A vacuum valve's drive runs in a closed aluminium barrel. Each stroke pushes about 67 cm³ of air out of the barrel or draws it in, within some 20 s. This part lets that air pass and closes the hole through which the spindle is greased.

- The hole is M5 x 0.8, square to a flat Ø12 mm spot face on the barrel's side.
- From that face it is 6.3 mm to the barrel's bore. A nut slides along the bore with 0.04 mm of clearance a side, so nothing may stand out into it.
- A common spanner must remove the part at each service, and its head must sit fully on the spot face.
- It works in air only, between -40 and 150 °C, and carries no load beyond its own tightening.
- 600 a year.

Air has to pass while the grease hole stays closed, so this is a short screw with a hole down its middle. At Ø1.5 mm the hole has 1.77 mm² of area; 67 cm³ in 20 s flows through it at about 1.9 m/s, which the hand will not feel.

The shank is 5.5 mm long and so ends 0.8 mm short of the barrel's bore, clear of the sliding nut. A Ø3.9 relief, 1.2 mm long, lies under the head. The thread therefore needs no run-out there and the head can seat flat.

The head is a 10 mm hexagon. It measures 11.5 mm over its corners, which still fits the Ø12 spot face. A low Ø8 crown tops it.

I turn it from 10 mm hexagon bar in free-cutting brass C360, so the flats need no milling. The small hole is 8.9 mm deep, six times its diameter, and drills easily in brass. Bare brass is acceptable because the part never sees the vacuum.

The part in FreeCAD (millimetres):

```python
"""Breather plug."""

import math

import FreeCAD as App
import Part
from FreeCAD import Vector

EDGE = 0.4
PLUG_AF = 10
PLUG_HEAD = 2.8
PLUG_CROWN = (8, 0.6)
PLUG_THREAD = 5.5
PLUG_RELIEF = (3.9, 1.2)
PLUG_BORE = 1.5


def rod(d, height, z=0):
    return Part.makeCylinder(d / 2, height, Vector(0, 0, z))


def rims(p, *circles):
    """The round edges given as (diameter, height)."""
    return [e for e in p.Edges if isinstance(e.Curve, Part.Circle) for d, z in circles
            if abs(e.Curve.Radius - d / 2) < 0.001 and abs(e.Curve.Center.z - z) < 0.001]


thread = rod(5, PLUG_THREAD - PLUG_RELIEF[1], -PLUG_THREAD)
thread = thread.makeChamfer(0.5, rims(thread, (5, -PLUG_THREAD)))
relief = rod(*PLUG_RELIEF, -PLUG_RELIEF[1])

corner = PLUG_AF / 2 / math.cos(math.radians(30))
points = [Vector(corner * math.cos(math.radians(60 * i)),
                 corner * math.sin(math.radians(60 * i)), 0) for i in range(6)]
head = Part.Face(Part.makePolygon(points + points[:1])).extrude(Vector(0, 0, PLUG_HEAD))

crown = rod(*PLUG_CROWN, PLUG_HEAD)
top = PLUG_HEAD + PLUG_CROWN[1]
crown = crown.makeChamfer(EDGE, rims(crown, (PLUG_CROWN[0], top)))

p = thread.multiFuse([relief, head, crown]).removeSplitter()
p = p.cut(rod(PLUG_BORE, PLUG_THREAD + top + 2, -PLUG_THREAD - 1))

result = p
Part.show(result)
```
